Design the turning core of a robot's wrist. It links a small servo to the hand, while bearings take the load of a handshake.

Distances run down from the servo's horn face.

- Horn: 16 mm across, four M2 threads on an 11 mm circle; up to 1.5 N m.
- Two bearings, bore 20 mm and 7 mm wide, sit at the two ends of the length from 15.5 to 46.5 mm. They must not slip off when the hand is pulled.
- The hand's cuff bolts on from below at 53.5 mm. Its floor is 4 mm thick, with a 20.15 mm centring hole and four 3.4 mm holes on a 30 mm circle.
- The forearm's skin leaves 43 mm of width there.
- The fingers' lead, three 1.2 mm cores, comes from beside the hub above the bearings, through a nylon bush that needs a 9 mm hole, and leaves downward through the middle as a coil about 13 mm wide. A 15.5 mm nose of the hand also enters there, up to 45.5 mm.
- Load: 50 N at the palm, 205.5 mm down. ±90° of turn.
- 200 a year.

Coil and nose need a way through the middle, so I make the hub a tube: 19.99 mm outside for the bearings and 16 mm inside. It is turned from 6061 aluminium.

Bending is greatest at the lower bearing, 162.5 mm above the palm: 50 × 162.5 / 464 mm³ = 17.5 MPa. The 2 mm wall is ample.

A shoulder of 23.4 mm bears on the lower inner ring only. Above the upper bearing, a groove takes a circlip, so a pull on the hand ends in the bearings and not in the servo.

The top is closed by a 3 mm web with four 2.4 mm holes for the horn's screws, which are put in from below through the bore.

The lead enters by a 9 mm window in the side. It just fits between web and groove, with about 1 mm on either side.

At the bottom, a 38 mm flange, 6 mm thick, has four M3 threads, and a short 20 mm spigot centres the cuff.

The model, in CadQuery:

```python
"""Wrist hub. z points up, and the servo's horn face lies at z = -104.5."""

import cadquery as cq

MINI_HORN_PCD = 11
HORN = 4.5  # height of a horn's face over its case
BEARINGS = {"688": (8, 16, 5), "6000": (10, 26, 8), "6002": (15, 32, 9), "6706": (30, 37, 4), "6804": (20, 32, 7), "6806": (30, 42, 7)}
CIRCLIPS = {20: (19, 1.2), 30: (28.6, 1.5)}  # DIN 471, by shaft: groove and thickness
WRIST_BEARING, WRIST_D, WRIST_BOTTOM, WRIST_TOP = "6804", 38, -151, -120  # holds a pair of bearings, one in each end
WRIST_SERVO_Z = -100
WRIST_FLANGE = (-158, -152)
WRIST_FLANGE_PCD = 30
WRIST_BORE = 16
WRIST_WINDOW = (9, -113)


def stepped(steps, chamfer=0.5):
    """The outside of a turned piece, rising in z, from steps (diameter, from, to); both ends are chamfered."""
    line = [(d / 2, z) for d, z0, z1 in steps for z in (z0, z1)]
    (r0, z0), (r1, z1) = line[0], line[-1]
    return [(r0 - chamfer, z0), (r0, z0 + chamfer), *line[1:-1], (r1, z1 - chamfer), (r1 - chamfer, z1)]


def turned(line):
    profile = [(0, line[0][1]), *line, (0, line[-1][1])]
    return cq.Workplane("XZ").polyline(profile).close().revolve(360, (0, 0, 0), (0, 1, 0))


CLEAR = {2: 2.4, 3: 3.4, 4: 4.5, 5: 5.5, 6: 6.6, 2.2: 2.6, 2.9: 3.3, 3.5: 3.9}  # clearance holes


def circlip_groove(bearing, bottom, top):
    """Steps of a hub from its shoulder under the lower bearing to the groove over the upper one."""
    shaft = BEARINGS[bearing][0]
    groove, t = CIRCLIPS[shaft]
    return [(shaft - 0.01, bottom, top), (groove, top, top + t + 0.1)]


WRIST_HORN, WRIST_WEB, WRIST_STEPS = WRIST_SERVO_Z - HORN, 3, circlip_groove(WRIST_BEARING, WRIST_BOTTOM, WRIST_TOP)
WRIST_LINE = stepped([(20, WRIST_FLANGE[0] - 2, WRIST_FLANGE[0]), (WRIST_D, *WRIST_FLANGE), (23.4, WRIST_FLANGE[1], WRIST_BOTTOM), *WRIST_STEPS,
                      (WRIST_STEPS[0][0], WRIST_STEPS[1][2], WRIST_HORN)])


def make_wrist_hub():
    """The cuff is bolted to its flange. The fingers' lead comes in by its window and leaves by its bore"""
    bottom, web = WRIST_LINE[0][1], WRIST_HORN - WRIST_WEB
    bore = cq.Workplane("XY", origin=(0, 0, bottom)).circle(WRIST_BORE / 2).extrude(web - bottom)
    horn_holes = (
        cq.Workplane("XY", origin=(0, 0, web))
        .polarArray(MINI_HORN_PCD / 2, 0, 360, 4)
        .circle(CLEAR[2] / 2)
        .extrude(WRIST_WEB)
    )
    flange_holes = (
        cq.Workplane("XY", origin=(0, 0, WRIST_FLANGE[0]))
        .polarArray(WRIST_FLANGE_PCD / 2, 45, 360, 4)
        .circle(3 / 2)
        .extrude(WRIST_FLANGE[1] - WRIST_FLANGE[0])
    )
    window = cq.Workplane("YZ", origin=(-11, 0, WRIST_WINDOW[1])).circle(WRIST_WINDOW[0] / 2).extrude(11)
    return turned(WRIST_LINE).cut(bore).cut(horn_holes).cut(flange_holes).cut(window)


result = make_wrist_hub()
```
